A wall printer travels along two floor rails, and this part hangs two 34 mm rollers, one behind the other, under the end of a deck beam; 1200 are needed a year, for dry indoor use. The datum is the midpoint between two holes, 20 mm apart along the rail, in the beam's flat underside, which is 60 mm wide; M5 screws come down through them and reach 14 mm below it. The rail's top lies 39 mm below the datum, the roller axes must lie 25.7 mm below it, and the rollers' middle plane is 15 mm to one side; each roller's stud seats 9 mm short of that plane and is held by an M5 screw that reaches 7.5 mm past the seat, and one roller may push up with 430 N.

The part is a short stiff hanger with threads in two directions, so I mill it from 6061 flat bar. The studs must seat 6 mm from the screw line, and a 12 mm bar with the screws in mid-thickness gives exactly that.

It is 60 mm long, to match the beam's width, and 33 mm high, which leaves 6 mm above the rail. The roller threads are 42 mm apart, so the 34 mm rollers clear each other by 8 mm. The M5 threads in the top edge are 16 mm deep for 14 mm of screw.

The roller's load acts 9 mm outside the block's edge, so it pries on the two top screws: 430 x 9/6/2, or about 320 N each, which is light for M5. The lower corners are chamfered 4 mm, and the lower edge has a 16 by 4 mm notch. Indoors the bare metal only needs tumbling.

The part in CadQuery (millimetres):

```python
"""Roller block. The origin is the midpoint between the two top screws; x runs along the rail and y points up."""

import math
import cadquery as cq

PITCH = {3: 0.5, 4: 0.7, 5: 0.8, 6: 1, 8: 1.25}  # ISO metric coarse
TAP_DRILL = {3: 2.5, 4: 3.3, 5: 4.2, 6: 5, 8: 6.8}
PROFILE, SLOT = 40, 8.2
CELL = 20
MOUTH_BEVEL = 1.7
CASTOR_H = 60
CASTOR_LIFT = 5
CROSS_Z = CASTOR_H + CASTOR_LIFT  # underside
RAIL_Z = CROSS_Z + CELL  # underside
RAIL_TOP = RAIL_Z + PROFILE
WHEEL_D = 34
NOSE_R = 5
NOSE_CENTRE, NOSE_HALF = WHEEL_D / 2 - NOSE_R, NOSE_R * math.cos(math.radians(45))
WHEEL_APEX = NOSE_CENTRE + 2 * NOSE_HALF  # where its two 45 degree flanks would meet
WHEEL_RIDE = WHEEL_APEX - SLOT / 2 - MOUTH_BEVEL  # its axis from the slotted face
DECK_Z = 190
DECK_T = 6
BLOCK_T, BLOCK_H, BLOCK_CORNER, BLOCK_NOTCH, ROLLER_PITCH = 12, 33, 4, (16, 4), 42
BEAM_W = 3 * CELL
BEAM_Z = DECK_Z - DECK_T - CELL / 2


def axle_block(length, height, axles, drop, screws):
    """A bar that hangs by its top edge and carries two axles."""
    c = BLOCK_CORNER
    d, depth = 5, 16
    return (
        cq.Workplane("XY")
        .polyline([(length / 2, 0), (-length / 2, 0), (-length / 2, c - height), (c - length / 2, -height), (length / 2 - c, -height), (length / 2, c - height)])
        .close()
        .extrude(BLOCK_T / 2, both=True)
        .copyWorkplane(cq.Workplane("XY", origin=(0, -drop, BLOCK_T / 2)))
        .rarray(axles, 1, 2, 1)
        .hole(5)
        .copyWorkplane(cq.Workplane("ZX"))
        .rarray(1, screws, 1, 2)
        .hole(d, depth)
        .copyWorkplane(cq.Workplane("ZX"))
        .rarray(1, screws, 1, 2)
        .hole(TAP_DRILL[d], depth + 3 * PITCH[d])
    )


holder = axle_block(BEAM_W, BLOCK_H, ROLLER_PITCH, BEAM_Z - CELL / 2 - RAIL_TOP - WHEEL_RIDE, CELL)
notch = cq.Workplane("XY").box(*BLOCK_NOTCH, BLOCK_T).translate((0, BLOCK_NOTCH[1] / 2 - BLOCK_H, 0))

result = holder.cut(notch)
```
